To take the play out of its drive, a small camera head needs a spring that always turns it toward looking down, with about 1.6 N mm when it looks down and no more than about 3 N mm when it looks level, 90° away. It goes round the head's hollow trunnion, 5 mm thick, in the 2.3 mm between the bracket's cheek and a retaining rib; the trunnion has a notch 0.5 mm wide along its seam, and the bracket has a step 3.2 mm below the tilt axis and 6.6 to 7.6 mm behind it. The drone flies outdoors in dry weather, and 100,000 are made a year.

The torque may change by only 1.4 N mm over 90°, so the rate must be near 0.016 N mm per degree. A torsion spring of 0.3 mm wire, with about 4.5 turns on a mean diameter of 6.1 mm, gives it: 193,000 × 0.3⁴ / (64 × 6.1 × 4.5) = 0.89 N mm per radian. Wound 100° with the head down, it gives 1.6 N mm; at level, with 190°, it gives 3.

The wire is 301 stainless spring steel, which needs no coating. At 3 N mm it bends with 3 / 0.00265 = 1,130 MPa, within reach of hard-drawn wire.

The coils stand 0.4 mm clear of the trunnion all round and take under 2 mm of its length. One end turns inward as a short hook for the notch. The other runs out 8 mm as a straight leg and rests on the step, so the spring needs no fastener.

The part in build123d (millimetres):

```python
"""Tilt spring. About z, as it sits with the head 6 degrees below level; +x runs to the rear, +y up, +z toward the head. So drawn it is wound 184 degrees: coiled free, it has 3.9 turns on a mean diameter of 6.9. It presses the head toward looking down, 1.6 to 3 N mm, which takes up all play of the linkage."""

import math
from build123d import *

TILT_POSE = 6
COIL_WIRE = 0.3
COIL_R = 3.05
COIL_PITCH = 0.35
COIL_TURNS = 4
HOOK_R = 0.6
HOOK_L = 0.9
COIL_LEG = 8


def polar(r, angle, about=(0, 0)):
    return about[0] + r * math.cos(math.radians(angle)), about[1] + r * math.sin(math.radians(angle))


HOOK_TURN = math.degrees(math.acos((COIL_WIRE / 2 - HOOK_R) / (COIL_R - HOOK_R)))  # from the seam's notch into the coil
COIL_START = HOOK_TURN + TILT_POSE
COIL_WRAP = 360 * COIL_TURNS + 270 - COIL_START
HOOK_KNEE = polar(COIL_WIRE / 2, TILT_POSE, polar((COIL_R - HOOK_R) * math.sin(math.radians(HOOK_TURN)), 90 + TILT_POSE))
HOOK_TIP = polar(-HOOK_L, 90 + TILT_POSE, HOOK_KNEE)
COIL_RISE = COIL_PITCH * COIL_WRAP / 360

with BuildPart() as spring:
    with BuildLine() as wire:
        hook = Line(HOOK_TIP, HOOK_KNEE)
        coil = Helix(COIL_PITCH, COIL_RISE, COIL_R, mode=Mode.PRIVATE).rotate(Axis.Z, COIL_START)
        Spline(hook @ 1, coil @ 0, tangents=(hook % 1, coil % 0), tangent_scalars=(1.1, 1.1))
        add(coil)
        Line(coil @ 1, coil @ 1 + (coil % 1) * COIL_LEG)
    with BuildSketch(Plane(hook @ 0, z_dir=hook % 0)):
        Circle(COIL_WIRE / 2)
    sweep(path=wire.wire())

result = spring.part
```
